Joins the mechanism of a prosthetic hand to its wrist plate. Datum: the plate's face and axis. Depth runs toward the fingers, y to the back of the hand, z to the little finger.
- Wrist plate: 45 mm across, spigot 23 × 2 mm, four M3 × 10 screws on a 14.5 mm radius at 33°, 147°, 213° and 327° from y.
- Cord tube's head: 9.9 mm across, 4.5 mm long, against the spigot. The cord slants off at 31°, toward y = −13, z = −3.
- Chassis plates: inner faces at z = 16 and −14, feet at depth 5.5. M3 screws at depth 9.4, at y = ±6.5 and y = −7.5, 6.5.
- Cable guide: strip at y = −17.4, M3 screw at z = −3, depth 9.4.
- Pulley stop: 4 × 16 mm grooved pin, pressed in, at y = 2, z = −8.1, reaching depth 18.1.
- A soft skin must hook on behind the plate, inside 43.4 mm.
- Load: 6.5 N m bending, from 50 N sideways on a fingertip 130 mm from the plate.
- 300 yearly.

All these parts meet in one small block, so it is a single piece of 6061: turned first, then milled and drilled. The holes take threads directly, which saves nuts where no spanner would reach.

Next to the plate is a neck, 41 mm across and 4 mm long, followed by a 43 mm lip 1.5 mm thick. The skin hooks into the neck behind the lip. The lip's other face, at depth 5.5, is the shoulder on which both plates and the cable guide stand, so the screws don't have to set their position.

The block beyond is 40 mm round and ends at depth 13. Flats are milled on it at z = 16, z = −14 and y = −17.4.

The spigot's seat is 2.1 mm deep. The stop pin's hole opens into it, so the spigot keeps the pin from backing out. The tube's head has its own pocket below. A 6 mm slot for the cord runs on 1 mm past the head's face, so the cord touches nothing before the tube.

The model, in FreeCAD:

```python
"""Hand base. Its x and y are the brief's y and z; z = 0 lies on the wrist plate's face, and depth runs toward -z.
BASE_END, FOOT_SCREW_X and the x of PULLEY_AT count from the plate's other face, 3 mm behind."""

import math
import FreeCAD as App
import Part
from FreeCAD import Vector

CORD_D = 1.5
HAND_PLATE_T = 3
SPIGOT_D = 23
SPIGOT_LENGTH = 2
M3 = 3
M3_CORE = 2.5
SLIP = 0.1
LEAD_IN = 0.3
BASE_END = -16
BASE_NECK_D, BASE_NECK_LENGTH, BASE_LIP_D, BASE_LIP_T = 41, 4, 43, 1.5
BASE_BLOCK_D = 40
BASE_SCREW_RADIUS, BASE_SCREW_ANGLES = 14.5, (33, 147, 213, 327)
BASE_BORE, CORD_WAY, CORD_WAY_WIDTH, CORD_WAY_DEPTH = 8, 5.5, 6, 7.5  # the cord's way runs on past the face of the cord tube's head, so the cord meets nothing before the tube's flared mouth
FOOT_SCREW_X, FOOT_TAP_DEPTH, FOOT_DRILL_DEPTH = -12.4, 6.3, 7.5
MAIN_SCREWS_Y, COVER_SCREWS_Y = (-6.5, 6.5), (-7.5, 6.5)
MAIN_PLATE_Z = 16
COVER_FOOT_Z = -14
PULLEY_AT = Vector(-36, 2, 0)
PULLEY_D = 38
PULLEY_GROOVE_D = 33.9
GROOVE_Z = -3
STOP_D = 4
STOP_Z = -8.1
GUIDE_GAP = 0.4
EXIT_HEAD_D = 10
EXIT_HEAD_LENGTH = 4.5
CORD_LEAVES = 301  # where the cord leaves the pulley


def polar(centre, radius, angle):
    a = math.radians(angle)
    return centre + Vector(radius * math.cos(a), radius * math.sin(a), 0)


PULLEY_LINE_RADIUS = (PULLEY_GROOVE_D + CORD_D) / 2
BASE_LENGTH = -BASE_END - HAND_PLATE_T
BASE_SCREWS = [polar(Vector(0, 0, 0), BASE_SCREW_RADIUS, a) for a in BASE_SCREW_ANGLES]  # y, z
GUIDE_RADIUS = PULLEY_D / 2 + GUIDE_GAP
GUIDE_Y = PULLEY_AT.y - GUIDE_RADIUS  # the base's flat on the palm side
CORD_OFF_PULLEY = polar(PULLEY_AT, PULLEY_LINE_RADIUS, CORD_LEAVES) + Vector(0, 0, GROOVE_Z)
CORD_SIDE = math.degrees(math.atan2(CORD_OFF_PULLEY.z, CORD_OFF_PULLEY.y))  # round the arm
DOWN = Vector(0, 0, -1)


def turned(profile):
    """A solid of revolution about z from (radius, z) points."""
    points = [Vector(r, 0, z) for r, z in profile]
    face = Part.Face(Part.makePolygon(points + points[:1]))
    return face.revolve(Vector(0, 0, 0), Vector(0, 0, 1), 360)


def blind_hole(d, length, core, depth):
    """A tapped or reamed hole, down from z = 0; the drill goes deeper and leaves its point."""
    return turned([(0, 0), (d / 2, 0), (d / 2, -length), (core / 2, -length), (core / 2, -depth), (0, -depth - core / 2 / math.tan(math.radians(59)))])


def tapped_hole(thread, depth):
    return blind_hole(M3, thread, M3_CORE, depth)


def bore(d, length, at=Vector(0, 0, 0)):
    """A plain round hole, down from the given point."""
    return Part.makeCylinder(d / 2, length, at, DOWN)


def base_block():
    """The base's block: its flats take the two plates and the cable guide."""
    block = Part.makeCylinder(BASE_BLOCK_D / 2, BASE_LENGTH, Vector(0, 0, -BASE_LENGTH))
    flats = Part.makeBox(BASE_BLOCK_D, MAIN_PLATE_Z - COVER_FOOT_Z, BASE_LENGTH, Vector(GUIDE_Y, COVER_FOOT_Z, -BASE_LENGTH))
    return block.common(flats)


def cord_way():
    r = CORD_WAY_WIDTH / 2
    z = -BASE_LENGTH
    slot = Part.Wire([
        Part.LineSegment(Vector(0, -r, z), Vector(CORD_WAY, -r, z)).toShape(),
        Part.Arc(Vector(CORD_WAY, -r, z), Vector(CORD_WAY + r, 0, z), Vector(CORD_WAY, r, z)).toShape(),
        Part.LineSegment(Vector(CORD_WAY, r, z), Vector(0, r, z)).toShape(),
        Part.Arc(Vector(0, r, z), Vector(-r, 0, z), Vector(0, -r, z)).toShape(),
    ])
    way = Part.Face(slot).extrude(Vector(0, 0, CORD_WAY_DEPTH))
    way.rotate(Vector(0, 0, 0), Vector(0, 0, 1), CORD_SIDE)
    return way


# Each hole's z axis points out of its flat
FOOT_HOLES = [App.Placement(Vector(y, z, FOOT_SCREW_X + HAND_PLATE_T), App.Rotation(Vector(0, 0, 1), out)) for y, z, out in (
    *[(y, MAIN_PLATE_Z, Vector(0, 1, 0)) for y in MAIN_SCREWS_Y],
    *[(y, COVER_FOOT_Z, Vector(0, -1, 0)) for y in COVER_SCREWS_Y],
    (GUIDE_Y, GROOVE_Z, Vector(-1, 0, 0)))]
SPIGOT_SEAT = SPIGOT_LENGTH + SLIP
EXIT_SEAT = SPIGOT_SEAT + EXIT_HEAD_LENGTH

# Neck and lip, with the lead-in on the lip's upper edge
base = turned([
    (0, 0),
    (BASE_NECK_D / 2, 0),
    (BASE_NECK_D / 2, -BASE_NECK_LENGTH),
    (BASE_LIP_D / 2 - LEAD_IN, -BASE_NECK_LENGTH),
    (BASE_LIP_D / 2, -BASE_NECK_LENGTH - LEAD_IN),
    (BASE_LIP_D / 2, -BASE_NECK_LENGTH - BASE_LIP_T),
    (0, -BASE_NECK_LENGTH - BASE_LIP_T),
])
base = base.fuse(base_block()).removeSplitter()

# Seats of the hand plate's spigot and of the exit tube's head
base = base.cut(bore(SPIGOT_D, SPIGOT_SEAT))
base = base.cut(bore(EXIT_HEAD_D, EXIT_SEAT))
base = base.cut(bore(BASE_BORE, BASE_LENGTH))
base = base.cut(cord_way())
for at in BASE_SCREWS:
    base = base.cut(bore(M3, BASE_LENGTH, at))
base = base.cut(bore(STOP_D, BASE_LENGTH, Vector(PULLEY_AT.y, STOP_Z, 0)))
for place in FOOT_HOLES:
    base = base.cut(tapped_hole(FOOT_TAP_DEPTH, FOOT_DRILL_DEPTH).transformed(place.toMatrix()))

result = base.removeSplitter()
Part.show(result)
```
